Job: a finger trigger under the lever of a keg coupler. Squeezing it withdraws a steel latch; letting go shoots the latch forward again.

Datum is its pivot, a 6 mm pin, with x towards the latch's nose and z up, in mm. It swings 15° down at the tail and 4° up. The lever's hollow around it is 24 wide at the pivot, widening to 33 at the tail, and ends at x -60. Its roof near the pivot is at z 5.3 and must stop the released trigger. The latch is 8 wide, runs through the front at z -5.5 and above, and has a 4 mm round knob at z -9.5 to be moved both ways. A coil spring, 9 outside and 7.2 inside, pushes down at x -25 from a seat at z 12; it is 28 long with the trigger level and gives up to 15 N. Inside it a 6 mm peg on the lever reaches down to z -2.1 and must stop the squeezed trigger at 4° up. Fingers pull with up to 45 N. Wet hands, line cleaner, 20,000 a year.

The trigger moves the latch but doesn't hold the keg, so plastic will do. I mould it in PA6 with 30% glass, which is stiff enough for 45 N at the fingers. It is a trough open at the top, with walls of about 2 mm and drafted sides.

Its tail reaches 58.5 mm behind the pivot. With fingers 45 mm out and the spring at 25 mm, the spring's 15 N feels like 8 to 9 N. A cross-shaped peg, 12 mm high, guides the coil without a thick lump of plastic, and its tip meets the lever's peg when the trigger is fully squeezed. The seat lies 16 mm below the pivot to give the spring its length.

The latch's knob sits between the front wall, which draws it back, and a cross rib, which pushes it out, with 0.1 mm of play on each side. A notch in the front wall lets the latch through. The rim's front corner meets the lever's roof when the trigger is let go.

CAD program (CadQuery, mm):

```python
"""Trigger."""

import math
import cadquery as cq

FORK_IN = 12
FORK_OUT = 16
ROOF_Z = 5.3
PIVOT_D = 6  # shank of the trigger pin
LATCH_W = 8
LATCH_PLAY = 0.2
KNOB_Z, KNOB_R = -9.5, 2  # by which the trigger moves it
ENGAGED = -15
TRIGGER_WALL = 2
TRIGGER = [(-62, 15.8, -21.5), (-46, 15.3, -22), (-30, 14.3, -20.3), (-14, 12.4, -16.3), (-4, 11.7, -15.3), (8, 11.7, -15.3)]  # place, half width, bottom
TRIGGER_TOP, TRIGGER_TAIL, TRIGGER_FRONT, GUARD_Z = 10, -58.5, 6, -21
NOTCH_Z, RIB_TIP = -7.3, (6.1, -8.3)  # the latch passes through the front wall, above its rib
SPRING_AT = 25
SPRING_D = 9
SPRING_Z = -16
PEG_D, PEG_H = 6, 12  # guides of the spring


def revolved(points):
    """A profile of (r, z) points about Z."""
    return cq.Workplane("XZ").polyline(points).close().revolve(360, (0, 0, 0), (0, 1, 0))


def slab(points, width):
    """A profile of (x, z) points, extruded to both sides."""
    return cq.Workplane("XZ").polyline(points).close().extrude(width / 2, both=True)


def hood(rows, rim, crown, corner, draft=0):
    """A loft along X through crowned sections (x, half width, z of the crown) that are open at z = rim."""
    sections = []
    for x, half, z in rows:
        edge = (half - abs(z - rim) * math.tan(math.radians(draft)), z - math.copysign(crown, z - rim))
        outline = (
            cq.Workplane("YZ", origin=(x, 0, 0))
            .polyline([(-edge[0], edge[1]), (-half, rim), (half, rim), edge])
            .threePointArc((0, z), (-edge[0], edge[1]))
            .close()
            .val()
        )
        face = cq.Face.makeFromWires(outline)
        corners = [v for v in face.Vertices() if abs(v.Z - rim) > 1]
        sections.append(face.fillet2D(corner, corners).outerWire())
    return cq.Workplane(obj=cq.Solid.makeLoft(sections))


def wedge(width, z, draft=1):
    """Drafted side faces that are this far apart at z."""
    slope = math.tan(math.radians(draft))
    top, bottom = width / 2 + 15 * slope, width / 2 - 35 * slope
    return (
        cq.Workplane("YZ")
        .polyline([(-bottom, z - 35), (bottom, z - 35), (top, z + 15), (-top, z + 15)])
        .close()
        .extrude(100, both=True)
    )


def trigger_rim():
    """The side view of the trigger's rim, from tail to front. Its front corner meets the lever's roof when it is let go."""
    corner = TRIGGER_FRONT - 0.5
    stop = (ROOF_Z + corner * math.sin(math.radians(ENGAGED))) / math.cos(math.radians(ENGAGED))
    return [(TRIGGER[0][0], TRIGGER_TOP), (-6, ROOF_Z - 0.3), (0, ROOF_Z - 0.3), (corner, stop), (TRIGGER_FRONT, 0)]


def trigger_tail(inset):
    """All that lies ahead of the trigger's tail, which is round and drafted."""
    r = 55 - inset
    return revolved([(0, -30), (r - 2.4, -30), (r + 1.2, 15), (0, 15)]).translate((TRIGGER_TAIL + 55, 0, 0))


def latch_notch():
    """The latch's way through the trigger's front wall, and the front of the socket for its knob."""
    face = KNOB_R + LATCH_PLAY / 2
    room = slab([(0, KNOB_Z - 2.5), (face, KNOB_Z - 2.5), (face, NOTCH_Z), RIB_TIP, (40, RIB_TIP[1]), (40, TRIGGER_TOP), (0, TRIGGER_TOP)], 2 * LATCH_W)
    return room.intersect(wedge(LATCH_W + 3 * LATCH_PLAY, KNOB_Z))


def trigger_room():
    """The trigger's hollow. Its front wall draws the latch back; a cross rib pushes it out."""
    w, face = TRIGGER_WALL, -KNOB_R - LATCH_PLAY / 2
    front = TRIGGER_FRONT - w - 0.6
    room = (
        hood([(x, half - w, z + w) for x, half, z in TRIGGER], TRIGGER_TOP + 1, 1.2, 1.8, 1)
        .intersect(trigger_tail(w))
        .intersect(slab([(-100, -30), (front - 0.14 * 30, -30), (front + 0.14 * 20, 20), (-100, 20)], 40))
    )

    # the spring's seat
    seat_r = SPRING_D / 2 + 0.5
    seat = revolved([(0, -4), (seat_r + 4 * math.tan(math.radians(5)), -4), (seat_r, 0), (0, 0)])
    room = room.cut(seat.translate((-SPRING_AT, 0, SPRING_Z)))

    # cores out the finger guard
    core = (
        cq.Workplane("XY", origin=(-0.2, 0, KNOB_Z - 2.1))
        .sketch()
        .rect(3.2, 16.5)
        .vertices()
        .fillet(1)
        .finalize()
        .extrude(-4.8, taper=4)
    )
    rib = slab([(face - 1.9, GUARD_Z), (face + 0.1, GUARD_Z), (face - 0.02, NOTCH_Z - 0.2), (face - 1.5, NOTCH_Z - 0.2)], 2 * FORK_IN)
    return room.union(core).cut(rib).union(latch_notch())


def trigger_outside():
    half = TRIGGER[-1][1] - 0.3
    rib = [(1.8, GUARD_Z + 1.5), (RIB_TIP[0] - 0.2, -12), RIB_TIP, (RIB_TIP[0], NOTCH_Z), (2.8, NOTCH_Z)]
    guard = hood([(-7, half, TRIGGER[-1][2] + 1), (-3, half, GUARD_Z + 3.8), (-0.5, half, GUARD_Z + 0.7), (TRIGGER_FRONT - 1.5, half, GUARD_Z)], 0, 3.5, 2.5, 1)  # finger guard
    return (
        hood(TRIGGER, TRIGGER_TOP + 1, 1.5, 3.5, 1)
        .intersect(trigger_tail(0))
        .faces("%CONE")
        .edges()
        .filter(lambda e: e.Center().z < TRIGGER_TOP)
        .fillet(1.2)
        .union(guard)
        .intersect(slab([(TRIGGER[0][0], -30), (TRIGGER_FRONT - 5.5, -30), *trigger_rim()[::-1]], 40))
        .union(slab(rib, LATCH_W).intersect(wedge(5, KNOB_Z)))
    )


# cross-shaped peg for the spring
a, b, c = (PEG_D - 1) / 2, 1.7 / 2, (PEG_D + 0.6) / 2
peg = (
    cq.Workplane("XY", origin=(-SPRING_AT, 0, SPRING_Z))
    .polyline([(a, -b), (a, b), (b, b), (b, c), (-b, c), (-b, b), (-a, b), (-a, -b), (-b, -b), (-b, -c), (b, -c), (b, -b)])
    .close()
    .extrude(PEG_H, taper=1)
)
pivot = cq.Workplane("XZ").circle(PIVOT_D / 2 + 0.1).extrude(FORK_OUT, both=True)

result = trigger_outside().cut(trigger_room()).union(peg).cut(pivot)
```
